- Rear half of the shell that forms a toy robot's left shin. Datum: the ankle's axis, at the middle of the leg.
- Front half: meets it on the upright plane through that axis. Its 4.4 mm bosses are 14.3 mm to each side and 10.5 mm up, ending 1 mm behind the plane. Two more, 34 mm up, at 19.1 mm inward and 15 mm outward, end 1 mm ahead of it.
- Knee collar: its 2 mm thick fins lie on the plane at the upper two bosses.
- Ankle pin: 3 mm. The foot's bearings begin 15.7 mm to each side, and its round covers, 14.3 mm in radius, lie further out.
- Foot's ledges: one on each side, 11 to 13.5 mm behind the axis and 1 mm below it. The lower edges of this part's ribs meet them when the ankle has swung 10°.
- A plug's socket, 5.4 × 4 × 7 mm, stands 15.3 mm behind the axis with its foot 7 mm up. Two 0.8 mm leads come down to it.
- Load: the whole toy on one leg, 6.4 N.
- 100,000 a year.

The weight reaches the ankle pin through two upright ribs, one on each side. They are 2.4 mm thick and end 15.5 mm out, just inside the foot's bearings. Each carries half of the 3.1 mm bore, and the front shell has the other half, so the pin is trapped without a bush. On one leg the toy's weight acts up to 38 mm inward of the leg's middle, so the inner rib carries up to 6.4 × (38 + 14.3) / 28.6 = 11.7 N. The pressure is 11.7 / (2.4 × 3) = 1.6 MPa, and ABS with a 1.5 mm wall is ample.

Four screws enter from behind in deep wells. The lower two tubes fit over the front bosses and line up the halves. The upper two stop 1 mm behind the plane and pinch the collar's fins.

The lower sides are cut back in arches of 15 mm radius, which clear the foot's covers as the ankle swings.

Ribs form a cradle for the plug's socket, and a slotted rib above it takes the pull off the leads. The slot is 0.7 mm wide at its mouth and 0.56 mm at its floor, so that it grips each lead. The two are pressed in one behind the other, and take up 1.6 mm of its 4 mm depth. Side by side they are only 1.6 mm, and a 2 mm slot would leave them 0.4 mm of play. Even in one of 1.4 mm they could stagger and lie loose. The outer flank is raised and carries a fin. The fin needs the mould's one slide; the rest draws straight.

CAD program (build123d, mm):

```python
"""Left shin rear. The origin is on the floor at the toy's middle; x runs outward, y to the rear and z up. The ankle's axis, at the middle of the leg, is at (38, 0, 32)."""

import math
from bisect import bisect
from functools import cache
from itertools import accumulate
from typing import NamedTuple
from build123d import *

WALL = 1.8
COVER_WALL = 1.5
RIB = 1.4
DRAFT = 1
PIN_DRAFT = 0.7
PILOT, CLEAR, BOSS, WELL, TUBE, SEAT, SPIGOT = 1.7, 2.4, 4.4, 4.8, 7, 1.6, 1  # for tapping screws of 2.2
GLUE = 0.06
PLAY = 0.2


class Skin(NamedTuple):
    """An outer body as rows (z, x0, x1, y0, y1, fullness in front, fullness behind); fullness 2 is an ellipse, 5 nearly square."""

    split: str  # the axis along which its halves part
    mid: float  # where they part
    rows: tuple
    crown: float | None = None  # where across the parting a half is highest; the middle if None
    draft: float = 1.5
    wall: float = WALL


class Screw(NamedTuple):
    """A screw between two halves: its place across the split axis, the face on which they meet, and the thickness of a plate pinched there."""

    at: tuple
    face: float
    plate: float = 0


class Half(NamedTuple):
    """The features of a half shell."""

    skin: Skin
    side: int
    raised: tuple = ()  # on the skin
    hollow: tuple = ()  # further room
    ribs: tuple = ()  # in the room, from the wall toward the parting
    outside: tuple = ()  # windows, wells and recesses, open to the outside
    inside: tuple = ()  # notches and pilot holes, open to the parting
    fitted: tuple = ()  # lugs that stand beyond a cut edge


LEG_X = 38
ANKLE = (0, 32)
ANKLE_SWING = (-15.5, 10)
ROD_FOOT_X = 35
LEG_ROD_THICK = 4
LEAD = 0.8
SHIN_TOP = 87.3
SHIN_HEM = 33.3
HANGER_X = (13.1, 15.5)
SHIN_GUIDE = (34, 15, 60)
CONNECTOR_AT = (LEG_X, 15.3, 39)
CONNECTOR = (5.4, 4, 7)
CAP_R = 14.3
ANKLE_PIN = (3, 45)
CAP_TAIL, CAP_TAIL_R, CAP_TURN = 15.5, 4.4, 7  # the ankle cap runs out toward the toe, and covers the leg rod's pin
LUG_THICK = 2
SHIN = Skin("y", 0, (
    (23, 19, 57, -22, 16, 3.6, 3.6), (33, 17, 59, -27, 20, 3.6, 3.6), (38, 15.5, 60, -29.5, 22, 3.5, 3.4), (44, 11, 62.5, -32.5, 24, 3.2, 3),
    (52, 9.3, 65.5, -36, 26, 3, 2.8), (61, 9, 66, -38, 27, 3, 2.8), (70, 10, 63.5, -38, 26, 3, 2.8), (79, 12, 59, -36, 23, 3.3, 3),
    (87, 14.3, 55.5, -33, 19, 3.8, 3.4), (93, 16, 53, -30.5, 16, 4, 3.6)), draft=1, wall=COVER_WALL)


@cache
def faired(rows):
    """Many rows on curves that pass through the given ones and never overshoot them."""
    steps = [math.hypot(b[0] - a[0], max(abs(v - u) for u, v in zip(a[1:5], b[1:5]))) for a, b in zip(rows, rows[1:])]
    rates = [[(v - u) / h for u, v in zip(a, b)] for a, b, h in zip(rows, rows[1:], steps)]
    slopes = [rates[0], *([2 * p * q / (p + q) if p * q > 0 else 0 for p, q in zip(a, b)] for a, b in zip(rates, rates[1:])), rates[-1]]
    fine = []
    for k, h in enumerate(steps):
        count = math.ceil(h / 0.2)
        for t in (i / count for i in range(count)):
            fine.append([(1 + 2 * t) * (1 - t) ** 2 * a + t * (1 - t) ** 2 * h * p + t * t * (3 - 2 * t) * b + t * t * (t - 1) * h * q
                         for a, b, p, q in zip(rows[k], rows[k + 1], slopes[k], slopes[k + 1])])
    return [*fine, list(rows[-1])]


def between(rows, keys, key):
    """The row at which the rising keys reach key."""
    k = min(max(bisect(keys, key) - 1, 0), len(rows) - 2)
    t = (key - keys[k]) / (keys[k + 1] - keys[k])
    return [a + (b - a) * t for a, b in zip(rows[k], rows[k + 1])]


def row_at(skin, z, inset=0.0):
    """The skin's row at z, moved in by inset square to its surface (out, if negative)."""
    fine = faired(skin.rows)
    heights = [r[0] for r in fine]
    row = between(fine, heights, z)
    if inset:
        turns = [math.pi * k / 48 for k in range(49)]
        near = [(between(fine, heights, min(max(z + inset * math.cos(t), heights[0]), heights[-1])), inset * math.sin(t)) for t in turns]
        for i, way in ((1, 1), (2, -1), (3, 1), (4, -1)):
            row[i] = (max if way * inset > 0 else min)(r[i] + way * step for r, step in near)
    return row


@cache
def stations(skin, inset):
    """Rows at even steps along the surface: a loft through uneven ones bulges."""
    low, high = skin.rows[0][0] + inset, skin.rows[-1][0] - inset
    fine = [row_at(skin, low + (high - low) * (1 - math.cos(math.pi * k / 120)) / 2, inset) for k in range(121)]
    run = [0, *accumulate(math.hypot(b[0] - a[0], max(abs(v - u) for u, v in zip(a[1:5], b[1:5]))) for a, b in zip(fine, fine[1:]))]
    count = min(max(round(run[-1] / 4), 12), 26)
    return [between(fine, run, run[-1] * k / count) for k in range(count + 1)]


def arch_of(skin, row, side):
    """One half of a row: its two feet on the parting, where it crowns, how far out, and the fullness toward each foot."""
    _, x0, x1, y0, y1, front, back = row
    if skin.split == "x":
        return y0, y1, (y0 + y1) / 2 if skin.crown is None else skin.crown, x1 if side > 0 else x0, front, back
    return x0, x1, (x0 + x1) / 2, y1 if side > 0 else y0, *[back if side > 0 else front] * 2


def arch(skin, row, side, base, lean, tilt):
    """That half as a spline standing on base; its feet lean in by lean, and its plane tilts by tilt, for draft."""
    a, b, crown, top, full_a, full_b = arch_of(skin, row, side)
    high = abs(top - base)
    lean = min(lean * high, 0.25 * (b - a))
    point = lambda u, h: Vector(*((base + side * h, u) if skin.split == "x" else (u, base + side * h)), row[0] + tilt * h)
    fine = []
    for k in range(241):
        t, (foot, power, way) = math.pi * k / 240, (a, full_a, -1) if k < 120 else (b, full_b, 1)
        rise = math.sin(t) ** (2 / power) if 0 < k < 240 else 0
        fine.append(point(crown + (foot - crown - way * lean * rise) * abs(math.cos(t)) ** (2 / power), high * rise))
    run = [0, *accumulate((q - p).length for p, q in zip(fine, fine[1:]))]
    points = [Vector(*between(fine, run, run[-1] * k / 14)) for k in range(15)]
    ways = [(point(lean, way * high) - point(0, 0)).normalized() * (run[-1] / 14) for way in (1, -1)]
    return Edge.make_spline(points, ways, parameters=list(range(15)), scale=False)


@cache
def body(skin, side=0, inset=0.0, past=0.0):
    """The solid of a skin, inset as given. Side 1 or -1: one drafted half, which reaches past the parting by past; 0: the whole."""
    rows, wires = stations(skin, inset), []
    slope = math.tan(math.radians(skin.draft))
    for k, row in enumerate(rows):
        if not side:
            wires.append(Wire([arch(skin, row, half, skin.mid, 0, 0) for half in (1, -1)]))
            continue
        before, after = rows[max(k - 1, 0)], rows[min(k + 1, len(rows) - 1)]
        steep = min(math.hypot(1, max(abs(q - p) for p, q in zip(arch_of(skin, before, side)[:2], arch_of(skin, after, side)[:2])) / (after[0] - before[0])), 3)
        edge = arch(skin, row, side, skin.mid - side * past, slope * steep, slope * 0.6 * (1 - 2 * (row[0] - rows[0][0]) / (rows[-1][0] - rows[0][0])))
        wires.append(Wire([edge, Edge.make_line(edge @ 1, edge @ 0)]))
    return Solid.make_loft(wires)


def surface(skin, side, at, inset=0.0):
    """Where along the split axis a half's surface lies over the point at = (across, z)."""
    a, b, crown, top, full_a, full_b = arch_of(skin, row_at(skin, at[1], inset), side)
    foot, power = (a, full_a) if at[0] < crown else (b, full_b)
    return skin.mid + (top - skin.mid) * max(1 - abs((at[0] - crown) / (foot - crown)) ** power, 0) ** (1 / power)


PLANES = {"x": Plane.YZ, "y": Plane.XZ, "z": Plane.XY}
REACH = 55


def spot(axis, at, h):
    u, v = at
    return Vector({"x": (h, u, v), "y": (u, h, v), "z": (u, v, h)}[axis])


def polar(at, radius, angle):
    return at[0] + radius * math.cos(math.radians(angle)), at[1] + radius * math.sin(math.radians(angle))


def outline(points):
    """A face through corners (u, v) or (u, v, radius)."""
    with BuildSketch() as sketch:
        with BuildLine():
            FilletPolyline([p[:2] for p in points], radius=[p[2] if len(p) > 2 else 0 for p in points], close=True)
        make_face()
    return sketch.face()


def rectangle(u0, u1, v0, v1, radius=0):
    (u0, u1), (v0, v1) = sorted((u0, u1)), sorted((v0, v1))
    return outline([(u0, v0, radius), (u1, v0, radius), (u1, v1, radius), (u0, v1, radius)])


def hull(*circles):
    """The face round circles (at, radius) that are listed anticlockwise."""
    edges, lines = [], []
    for (a, ra), (b, rb) in zip(circles, (*circles[1:], circles[0])):
        way = math.degrees(math.atan2(b[1] - a[1], b[0] - a[0]) - math.acos((ra - rb) / math.dist(a, b)))
        lines.append((polar(a, ra, way), polar(b, rb, way), way))
    for (at, radius), (_, start, arrive), (end, onward, leave) in zip(circles, (lines[-1], *lines), lines):
        edges += [Edge.make_three_point_arc(start, polar(at, radius, arrive + (leave - arrive) % 360 / 2), end), Edge.make_line(end, onward)]
    return Face(Wire(edges))


def slab(axis, face, a, b, draft=0):
    """A face drawn at a, carried to b, and narrowing on the way by the draft."""
    laid = Pos(spot(axis, (0, 0), a)) * (PLANES[axis] * face)
    way = spot(axis, (0, 0), b - a)
    if not draft:
        return Solid.extrude(laid, way)
    return Solid.extrude_taper(laid if laid.normal_at().dot(way) > 0 else -laid, way, draft)


def rod(axis, at, d, a, b, draft=0):
    """A round of diameter d at a that widens toward b by the draft."""
    plane = Plane(spot(axis, at, a), x_dir=spot(axis, (0.8, 0.6), 0), z_dir=spot(axis, (0, 0), b - a))
    if not draft:
        return Solid.make_cylinder(d / 2, abs(b - a), plane)
    return Solid.make_cone(d / 2, d / 2 + abs(b - a) * math.tan(math.radians(draft)), abs(b - a), plane)


def turned(axis, at, profile, start=0, angle=360):
    """A profile of (radius, place along the axis) turned about that axis."""
    corners = [spot(axis, polar(at, r, start), h) for r, h in profile]
    return Solid.revolve(Face(Wire.make_polygon(corners)), angle, Axis(spot(axis, at, 0), PLANES[axis].z_dir))


def grown(face, by):
    return Face(face.outer_wire().offset_2d(by, Kind.INTERSECTION))


def standing(skin, side, face, tip):
    """A rib with the given face at its tip, which thickens toward the wall."""
    root = skin.mid + side * REACH
    return slab(skin.split, grown(face, abs(root - tip) * math.tan(math.radians(DRAFT))), root, tip, DRAFT)


def post(skin, side, at, d, tip):
    return rod(skin.split, at, d, tip, skin.mid + side * REACH, DRAFT)


def cored(axis, at, mouth, floor):
    """The drafted hole for a tapping screw."""
    return rod(axis, at, PILOT + 0.1, mouth - math.copysign(0.2, floor - mouth), floor, -PIN_DRAFT)


def pilot(skin, side, at, tip, into=0.0):
    """A screw's hole, cored down to the wall and by into beyond its inner face, or as far as a core pin can stand."""
    return cored(skin.split, at, tip, tip + side * min(abs(surface(skin, side, at, skin.wall) + side * into - tip), 14))


def screw_well(axis, screw, side):
    """The tube of a screw's well, the well in it, and the socket in its end that locates the other half's boss."""
    at, face, plate = screw
    wide = WELL / 2 + REACH * math.tan(math.radians(DRAFT))
    profile = [(0, -0.2), (CLEAR / 2, -0.2), (CLEAR / 2, SEAT), (WELL / 2, SEAT), (wide, SEAT + REACH), (0, SEAT + REACH)]
    return (rod(axis, at, TUBE, face - side * SPIGOT * (not plate), face + side * REACH, DRAFT), turned(axis, at, [(r, face + side * h) for r, h in profile], 37),
            [] if plate else [rod(axis, at, BOSS + PLAY, face, face - side * (SPIGOT + 0.3), 3)])


def screwed(half, screws, wells):
    """The half with the screws' wells, or with their bosses."""
    if not wells:
        for at, face, plate in screws:
            half = bossed(half, [at], face + half.side * plate)
        return half
    tubes, holes, sockets = zip(*(screw_well(half.skin.split, screw, half.side) for screw in screws))
    return half._replace(ribs=(*half.ribs, *tubes), outside=(*half.outside, *holes), inside=(*half.inside, *sum(sockets, [])))


def bossed(half, places, tip, into=0.0):
    """The half with bosses for the screws of something inside it."""
    return half._replace(ribs=(*half.ribs, *(post(half.skin, half.side, at, BOSS, tip) for at in places)),
                         inside=(*half.inside, *(pilot(half.skin, half.side, at, tip, into) for at in places)))


def shell(half):
    """A half shell: its skin and reliefs, less the room round its ribs, less its openings."""
    skin, side = half.skin, half.side
    room = body(skin, side, skin.wall, 1.0)
    beyond = slab(skin.split, rectangle(-400, 400, -400, 400), skin.mid, skin.mid - side * REACH)
    with BuildPart() as part:
        add(body(skin, side))
        if half.raised:
            add(half.raised)
        room = room.fuse(*half.hollow) if half.hollow else room
        add(room.cut(*half.ribs), mode=Mode.SUBTRACT)
        if spigots := [solid for rib in half.ribs for solid in (rib.intersect(beyond) or ())]:
            add(spigots)
        add((*half.outside, *half.inside), mode=Mode.SUBTRACT)
        if half.fitted:
            add(half.fitted)
    return part.part


COLLAR_SCREWS = tuple(Screw((x, 66), LUG_THICK / 2, LUG_THICK) for x in (18.9, 53))  # they pinch the collar's fins
SHIN_SCREWS = tuple(Screw((LEG_X + s * sum(HANGER_X) / 2, 42.5), SPIGOT) for s in (-1, 1))
SHIN_SIDE_SCREW = Screw((-29.4, 68.5), 26)


def shin_fin():
    levels = ((60.5, [(-3.6, 69.5), (5, 51.3), (13.6, 66.4)]), (64.8, [(-3, 69), (5, 52), (13, 66)]), (68.6, [(4, 63), (6, 57), (8.5, 62)]))
    return Solid.make_loft([Wire.make_polygon([(h, *at) for at in corners]) for h, corners in levels], True)


def shin_half(side):
    y, lean = lambda h: side * h, math.tan(math.radians(DRAFT))
    dip, rise = (7.5, 16) if side < 0 else (4, 11.5)
    top = outline([(y(-2), 71.5), (y(dip), 71.7, 5), (y(rise), SHIN_TOP, 2.5), (y(60), SHIN_TOP + 45 * lean), (y(60), 115), (y(-2), 115)])
    hem = outline([(y(-2), ANKLE[1] - 4.6), (y(4.5), ANKLE[1] - 4.4, 3), (y(6.5), SHIN_HEM + 6.5 * lean, 1.5), (y(60), SHIN_HEM + 60 * lean), (y(60), 5), (y(-2), 5)])
    arch = hull((ANKLE, CAP_R + 0.7), (polar(ANKLE, CAP_TAIL, 180 + CAP_TURN + ANKLE_SWING[0]), CAP_TAIL_R + 0.7))
    arches = [slab("x", arch, LEG_X + s * (HANGER_X[1] + 0.8), LEG_X + s * 34) for s in (1, -1)]
    own = slab("y", rectangle(0, 80, 0, 100), 0, y(60))
    flank = Pos(0.8, 0, 0) * body(SHIN, side) & slab("x", outline([(-12, 67.5, 1), (0, 69), (12, 66, 1), (17, 51, 1), (0, 49.2), (-10, 50, 1)]), 56, 75)
    hangers = [standing(SHIN, side, rectangle(LEG_X + s * HANGER_X[0], LEG_X + s * HANGER_X[1], 24, 42.5), 0) for s in (1, -1)]
    half = Half(SHIN, side, raised=(flank, shin_fin() & own), ribs=tuple(hangers), outside=(slab("x", hem, 0, 80),),
                inside=(slab("x", top, 0, 80), *arches, rod("x", ANKLE, ANKLE_PIN[0] + 0.1, LEG_X - HANGER_X[1] - 0.5, LEG_X + HANGER_X[1] + 0.5)))
    if side < 0:
        (at, z), face, _ = SHIN_SIDE_SCREW
        guides = [standing(SHIN, side, rectangle(x, x + RIB, SHIN_HEM + 1, SHIN_HEM + 6), -10) for x in (ROD_FOOT_X - 0.3 - RIB, ROD_FOOT_X + LEG_ROD_THICK + 0.3)]  # of the leg rod
        seat = standing(SHIN, side, rectangle(5, face - 0.12, z - 3.6, z + 3.6), at + 3.7)
        half = half._replace(ribs=(*half.ribs, *guides, seat))
    else:
        (x, at, z), (wide, deep, high), (guide_x, guide_y, guide_z) = CONNECTOR_AT, CONNECTOR, SHIN_GUIDE
        a, b = wide / 2 + 0.14, wide / 2 + 0.14 + RIB
        cradle = [outline([(x + s * u, z + v) for u, v in ((a, 0), (b, 0), (b, high + RIB), (1.3, high + RIB), (1.3, high + 0.14), (a, high + 0.14))]) for s in (1, -1)]
        half = half._replace(ribs=(*half.ribs, *(standing(SHIN, side, face, at - deep / 2) for face in cradle), standing(SHIN, side, rectangle(x - 0.6, x + 0.6, z + 1, z + high - 1.4), at + deep / 2 + GLUE / 2),
                                   standing(SHIN, side, rectangle(guide_x - 2.8, guide_x + 2.8, guide_z - RIB / 2, guide_z + RIB / 2), guide_y - 3)),
                             inside=(*half.inside, slab("y", rectangle(guide_x - LEAD / 2 + 0.05, guide_x + LEAD / 2 - 0.05, guide_z - 2, guide_z + 2), guide_y - 3.1, guide_y + 1, DRAFT)))  # grips the leads, one behind the other
    return screwed(half, (*COLLAR_SCREWS, *SHIN_SCREWS), side > 0)


@cache
def limb_half(features, side):
    return shell(features(side))


result = limb_half(shin_half, 1)
```
